Two halves, split along the arm, form a toy robot's shoulder ball, upper-arm core and elbow knuckle; this one is the rear half on the left and the front half on the right, 200,000 a year. Inward from the ball's centre, the chest's bearing wall lies at 6.6 to 8.6 mm, with a 13.2 mm bore and a 27.8 mm dish; a spindle's flange, 9.6 mm square, sits at 3.25 to 4.85 mm, and its 7.2 mm square neck leaves inward; and behind the wall the chest's stops, an upright face low at the rear and a level one high in front, lie 7.2 mm off the axis, starting 5.2 mm along. The arm hangs 37° outward in a 14.2 by 14.04 mm sleeve, crossed by a 7.8 mm screw tube at 20 mm, and ends on 5 mm trunnions at 36.5 mm, between a hub and a friction ring 14.1 mm apart; it turns from −30° to 120°, takes 0.34 N m at the stops and a 90 N pull along the arm.

Split along the arm, the joint closes round the spindle with no pins. ABS with a 1.6 mm wall suits a visible, hollow shape like this.

The 27 mm ball ends in a 13 mm journal and a 17 mm flange, which the chest's wall traps. Of the 90 N, 90 × sin 37° = 54 N pulls outward. Shared by two halves, that is 27 N on 45 mm² of flange, 0.6 MPa.

A cam on the flange ends the swing. Its flank lies 7.2 mm off the axis and leans 30°, so it stands upright at one end of the range and level at the other, and one shape serves both sides. At 0.34 N m it presses with about 45 N on 9 mm², 5 MPa.

A rib backs up the spindle's flange. The core is 14 mm square, with a hole for the screw tube, and the knuckle is 20 mm across with half of each trunnion's bore.

The model, in build123d:

```python
"""Shoulder half B."""

import math
from functools import cache
from build123d import *

THIN = 1.6
CORE_DRAFT = 0.6
WELL_TUBE = 7.8
BALL = 27
JOURNAL, FLANGE, JOURNAL_X = 13, 17, (-6.5, -8.7, -11.1)  # from the ball's centre: its flat, the flange's two faces
SPINDLE = 6.8
SHOULDER_RANGE, CAM_FLANK, CAM_TIP = (-30, 120), 7.2, 12.2  # a cam on the flange meets the chest at both ends
SPLAY = 37
UPPER_ARM = 36.5
BONE, KNUCKLE, TRUNNION = 14, 20, 5  # the elbow's hinge
SLEEVE_SCREW_Z = -20
CUT = Mode.SUBTRACT


def point(axis, t, u, v):
    """t along the axis; u and v are the other two of x, y and z, in that order."""
    return Vector(*{"x": (t, u, v), "y": (u, t, v), "z": (u, v, t)}[axis])


def rod(axis, d, start, end, at=(0, 0), draft=0.0):
    """A round bar, d across at start, that grows by draft toward end."""
    plane, length = Plane(point(axis, start, *at), z_dir=point(axis, end - start, 0, 0)), abs(end - start)
    return Solid.make_cone(d / 2, d / 2 + length * math.tan(math.radians(draft)), length, plane) if draft else Solid.make_cylinder(d / 2, length, plane)


def outline(axis, t, corners, grow=0.0, r=0.0):
    """A polygon across the axis, grown all round, with corners of radius r."""
    corners = [Vector(*c) for c in corners]
    turn = math.copysign(1, sum(a.cross(b).Z for a, b in zip(corners, corners[1:] + corners[:1])))
    marks = []
    for a, b, c in zip(corners[-1:] + corners, corners, corners[1:] + corners[:1]):
        p, q = (b - a).normalized(), (c - b).normalized()
        b = b + Vector(p.Y + q.Y, -p.X - q.X) * (turn * grow / (1 + p.dot(q)))
        radius, half = r + grow * turn * math.copysign(1, p.cross(q).Z), math.radians(p.get_angle(q) / 2)
        back = radius * math.tan(half)
        marks.append([point(axis, t, m.X, m.Y) for m in ((b - p * back, b + (q - p).normalized() * (radius / math.cos(half) - radius), b + q * back) if r else (b,))])
    return Wire([e for m, following in zip(marks, marks[1:] + marks[:1]) for e in [Edge.make_three_point_arc(*m) for _ in m[2:]] + [Edge.make_line(m[-1], following[0])]])


def prism(axis, corners, start, end, draft=0.0, r=0.0, grow=0.0):
    """A polygon drawn from start to end; it grows by draft on the way."""
    first = outline(axis, start, corners, grow, r)
    if not draft:
        return Solid.extrude(Face(first), point(axis, end - start, 0, 0))
    return Solid.make_loft([first, outline(axis, end, corners, grow + abs(end - start) * math.tan(math.radians(draft)), r)], ruled=True)


def slab(axis, u, v, start, end, draft=0.0, r=0.0):
    """A box, u[0] to u[1] by v[0] to v[1] at start."""
    return prism(axis, ((u[0], v[0]), (u[1], v[0]), (u[1], v[1]), (u[0], v[1])), start, end, draft, r)


def turned(axis, profile, at=(0, 0)):
    """A profile of (radius, place along the axis), turned about the axis."""
    face = Face(Wire.make_polygon([point(axis, t, at[0], at[1] + r) for r, t in profile]))
    return Solid.revolve(face, 360, Axis(point(axis, 0, *at), point(axis, 1, 0, 0)))


def both(size):
    return (-size, size)


def behind(side):
    return slab("y", both(100), (0, 320), 0, side * 100)


HANGING = Rot(0, -SPLAY, 0)
SPINDLE_SEAT = JOURNAL_X[0] + THIN + 0.05


@cache
def shoulder_body(side, wall=0.0):
    """Half of ball, bone and elbow knuckle; with wall, its room."""
    flat, r, half = JOURNAL_X[0] + wall, BALL / 2 - wall, BONE / 2 - wall
    ball = Solid.make_sphere(r, Plane((0, 0, 0), x_dir=(0, -side, 0), z_dir=(1, 0, 0))) & turned("x", ((0, flat), (JOURNAL / 2, flat), (15, flat + 0.6), (15, 15), (0, 15)))
    bone = slab("y", both(half), (-UPPER_ARM + 5, -6), 0, side * half, -1)
    knuckle = turned("x", ((0, -half - 0.1), (KNUCKLE / 2 - wall, 0.25 - half), (KNUCKLE / 2 - wall, half - 0.25), (0, half + 0.1)), (0, -UPPER_ARM))
    return ball.fuse(HANGING * bone, HANGING * knuckle) & behind(side).translate((0, 0, -100))


def shoulder_notches(side):
    """For the spindle's square and the forearm's trunnions."""
    return [slab("y", (JOURNAL_X[2] - 1, -3), both(SPINDLE / 2 + 0.3), 0, side * (SPINDLE / 2 + 0.25), -1), HANGING * rod("x", TRUNNION + 0.15, -9, 9, (0, -UPPER_ARM))]


def shoulder_half(side):
    flat, outer, inner = JOURNAL_X
    flank = math.radians(-SHOULDER_RANGE[0])  # so it stands upright at one stop, and lies level at the other
    cam = ((0, -5), *(((CAM_FLANK + z * math.sin(flank)) / math.cos(flank), z) for z in (-5, -CAM_TIP)), (0, -CAM_TIP))
    with BuildPart() as part:
        add(shoulder_body(side))
        add(turned("x", ((0, flat + 0.5), (JOURNAL / 2, flat + 0.5), (JOURNAL / 2, outer), (FLANGE / 2, outer - 0.12), (FLANGE / 2, inner + 0.25), (0, inner - 0.1))) & behind(side).translate((0, 0, -100)))
        add(prism("x", [(side * y, z) for y, z in cam], inner + 0.25, outer - 0.15))
        add(shoulder_body(side, THIN), mode=CUT)
        add(slab("y", (SPINDLE_SEAT + THIN + 0.08, SPINDLE_SEAT + THIN + 1.2), both(3), side * 2.5, side * 14, CORE_DRAFT) & shoulder_body(side, 1))  # rib behind the spindle's flange
        add([*shoulder_notches(side), HANGING * rod("y", WELL_TUBE + 0.3, side * 4, side * 9, (0, SLEEVE_SCREW_Z))], mode=CUT)
    return part.part


@cache
def make_shoulder_half_b():
    return shoulder_half(1)


result = make_shoulder_half_b()
```
